- Closes one side of a robot's wrist over a running belt drive. The same cover serves both sides; 4,000 a year.
- Datum: the wrist's tilt axis, on the flat rim that the cover closes. The rim's outline is an arc of radius 51 mm about the datum and one of radius 52 mm, 153 mm behind it, joined by straight lines.
- Tapped M3 holes in the rim, as (across, along): (0, 45), (±45, −5), (±45.5, −79), (±46, −153), (0, −199).
- A foam seal, 1.5 mm thick when free, lies on the rim and must end up 1 mm thick.
- Pulleys 28 mm across stand up to 13 mm above the rim, at the datum and 105 or 153 mm behind it.
- Stay within the outline and 25 mm above the rim.
- Dry workshop, with knocks from workpieces. Fitters remove it for repairs.

At 4,000 a year a mould pays its way, and PC-ABS takes knocks. The shell is 2.5 mm thick and 256 × 104 mm. A 7 mm skirt follows the rim with 3° of draft. A facet then rises over 23 mm to a flat top, 20 mm high. With the seal under it, the inside of the top is 18.5 mm above the rim, which leaves 5.5 mm over the pulleys.

The eight screws stand close to the edge, where the facet slopes. Each gets a sunk, level seat with 3 mm under the head, so no head sticks out. The wells are drafted too, and join the shell's wall.

Foam alone would let a fitter pull the cover down unevenly. A 1 mm collar round each hole passes through the foam and lands on the rim. It keeps the foam 1 mm thick as long as the screws are turned to no more than 0.2 N m. That gives about 330 N a screw, or 23 MPa on the collar's 14.7 mm², and PC-ABS yields at about 50 MPa. The 1.2 N m that is usual for M3 in metal would put 136 MPa on the collar and crush it, so the repair instructions must give the lower torque.

The model, in FreeCAD:

```python
"""Wrist cover. x runs across and y along, from the tilt axis; z = 0 is the shell's lower edge, 1 mm above the rim."""

import math
import FreeCAD as App
import Part
from FreeCAD import Vector

DRAFT = 1.5  # degrees, on the screws' wells; the skirt has twice as much
SLOPE = math.tan(math.radians(DRAFT))
CLEARANCE = {3: 3.4, 4: 4.5, 5: 5.5, 6: 6.6}
CAP_HEAD = {3: (5.5, 2.5), 4: (7, 3), 5: (8.5, 4), 6: (10, 5)}  # ISO 4762, class 12.9: head, key
WRIST_CHEEK = {
    "length": 153,
    "radii": (51, 52),
    "skirt": 7,
    "height": 20,
    "facet": 23,
    "screw": 3,
    "spots": ((0, 45), (45, -5), (45.5, -79), (46, -153), (0, -199)),
}
COVER_WALL, COVER_SEAT, COVER_EDGE = 2.5, 3, 3
GASKET_GAP = 1


def both_sides(spots):
    return [(side * u, v) for u, v in spots for side in ((1, -1) if u else (1,))]


def stadium(cheek, grow=0, z=0):
    """A cheek's outline."""
    length = cheek["length"]
    upper, lower = (r + grow for r in cheek["radii"])
    angle = math.asin((lower - upper) / length)
    across, up = math.cos(angle), math.sin(angle)
    a, b = (upper * across, upper * up), (lower * across, lower * up - length)
    a_right, a_left = Vector(a[0], a[1], z), Vector(-a[0], a[1], z)
    b_right, b_left = Vector(b[0], b[1], z), Vector(-b[0], b[1], z)
    return Part.Wire([
        Part.Arc(a_right, Vector(0, upper, z), a_left).toShape(),
        Part.LineSegment(a_left, b_left).toShape(),
        Part.Arc(b_left, Vector(0, -length - lower, z), b_right).toShape(),
        Part.LineSegment(b_right, a_right).toShape(),
    ])


def cover_form(cheek, wall=0):
    """Skirt, facet and flat top over an outline; with a wall, the room inside them."""
    skirt, height, facet = cheek["skirt"], cheek["height"], cheek["facet"]
    pitch = math.atan2(height - skirt, facet)
    levels = (
        (0, wall),
        (skirt - wall * math.tan(math.pi / 4 - pitch / 2), wall + 2 * skirt * SLOPE),
        (height - wall, facet + wall * math.tan(pitch / 2)),
    )
    form = Part.makeLoft([stadium(cheek, -inset, z) for z, inset in levels], True, True)
    creases = [e for e in form.Edges if e.BoundBox.ZLength < 0.01 and e.CenterOfMass.z > 1]
    return form.makeFillet(COVER_EDGE + 1 - wall, creases)


def cover(cheek, collar):
    """A faceted shell with a sunk seat for each screw."""
    height, screw = cheek["height"], cheek["screw"]
    hole, head = CLEARANCE[screw] / 2, CAP_HEAD[screw][0] / 2
    seat = head + 0.5
    posts, wells, collars = [], [], []
    for x, y in both_sides(cheek["spots"]):
        base = Vector(x, y, 0)
        posts.append(Part.makeCone(seat + 1.8, seat + 1.8 + height * SLOPE, height, base))
        wells.append(Part.makeCone(hole, hole + 0.05, COVER_SEAT, base))
        wells.append(Part.makeCone(seat, seat + height * SLOPE, height + 1 - COVER_SEAT, Vector(x, y, COVER_SEAT)))
        below = Vector(x, y, -collar)
        collars.append(Part.makeCylinder(head, collar, below).cut(Part.makeCylinder(hole, collar, below)))
    room = cover_form(cheek, COVER_WALL).cut(posts)
    shell = cover_form(cheek).cut(room)
    return shell.cut(wells).fuse(collars).removeSplitter()


result = cover(WRIST_CHEEK, GASKET_GAP)
Part.show(result)
```
